Design the toothed bar that a travelling robot carriage pulls itself along by. Several lie end to end. Measure from the ledge's flat seat (height) and its 10 mm high back shoulder (depth).

- The ledge is steel, 20 mm thick under the seat and 838 mm long, and its seat reaches 19 mm out from the shoulder; ledges repeat every 857.65 mm.
- The pinion has 63 straight teeth, module 3, 20°, and is 32 mm wide, from 1 mm below the seat to 31 mm above it. Its axis is 120.5 mm from the shoulder.
- A guide rail covers the part from above, with its underside 53.5 mm over the seat. The carriage's guide blocks run on it and pass over the part 33 mm above the seat.
- Drive force is 3.2 kN continuous and 7 kN peak, both ways.
- Tooth pitch must carry on across the joints.
- Greased, under a cover. 180 a year.

The pinion's pitch radius is 94.5 mm, so the pitch line lies 26 mm from the shoulder and the tips at 29 mm. I use 29 mm square bar. One step of 857.65 mm is exactly 91 pitches. The bar is 0.8 mm shorter, so neighbours are set by their teeth and never butt.

At 7 kN a tooth root sees about 7,000 / (29 × 3 × 0.48) = 168 MPa. Quenched and tempered 42CrMo4 takes that, and induction hardening guards the flanks against wear while the back stays soft enough to ream.

Seven M8 screws at 125 mm pitch hold it down, their heads sunk 9 mm. They sit 10 mm from the back, which leaves 4.75 mm between counterbore and tooth root. Two 8 mm dowels fix the position; alone they would carry 7 kN at 70 MPa. A short-arm key fits in the 24.5 mm under the rail once the carriage is out of the way; its guide blocks pass 4 mm over the bar, so no screw head may stand proud.

The part in CadQuery (millimetres):

```python
"""Rack."""

import math
import cadquery as cq

RACK = 29
RACK_MODULE = 3
RACK_TEETH = 91
RACK_HOLE = 10
RACK_HOLE_PITCH = 125
RACK_SEAT = 20
RACK_STEP = RACK_TEETH * RACK_MODULE * math.pi
RACK_LENGTH = RACK_STEP - 0.8
CLEAR = {3: 3.4, 4: 4.5, 5: 5.5, 6: 6.6, 8: 9, 10: 11, 12: 13.5, 16: 17.5, 20: 22}


def row(pitch, count):
    return [pitch * (k - (count - 1) / 2) for k in range(count)]


RACK_HOLES, RACK_DOWELS = row(RACK_HOLE_PITCH, 7), row(5 * RACK_HOLE_PITCH, 2)

pitch, line, slope = RACK_MODULE * math.pi, RACK_MODULE - RACK, math.tan(math.radians(20))
gap = [(line + depth, side * (pitch / 4 + 0.05 - depth * slope)) for depth, side in ((-RACK_MODULE, -1), (1.25 * RACK_MODULE, -1), (1.25 * RACK_MODULE, 1), (-RACK_MODULE, 1))]
profile = (
    cq.Sketch()
    .push([(-RACK / 2, 0)])
    .rect(RACK, RACK_LENGTH)
    .reset()
    .push([(0, y) for y in row(pitch, RACK_TEETH + 1)])
    .polygon([*gap, gap[0]], mode="s")
    .reset()
)
rack = (
    cq.Workplane("XY")
    .placeSketch(profile)
    .extrude(RACK)
    .faces(">Z")
    .workplane(origin=(-RACK_HOLE, 0, RACK))
    .pushPoints([(0, y) for y in RACK_HOLES])
    .cboreHole(CLEAR[8], 15, RACK - RACK_SEAT)
    .pushPoints([(0, y) for y in RACK_DOWELS])
    .hole(8)  # reamed with the ledge, once a counter-rack has set the pitch across the joints
)

result = rack
```
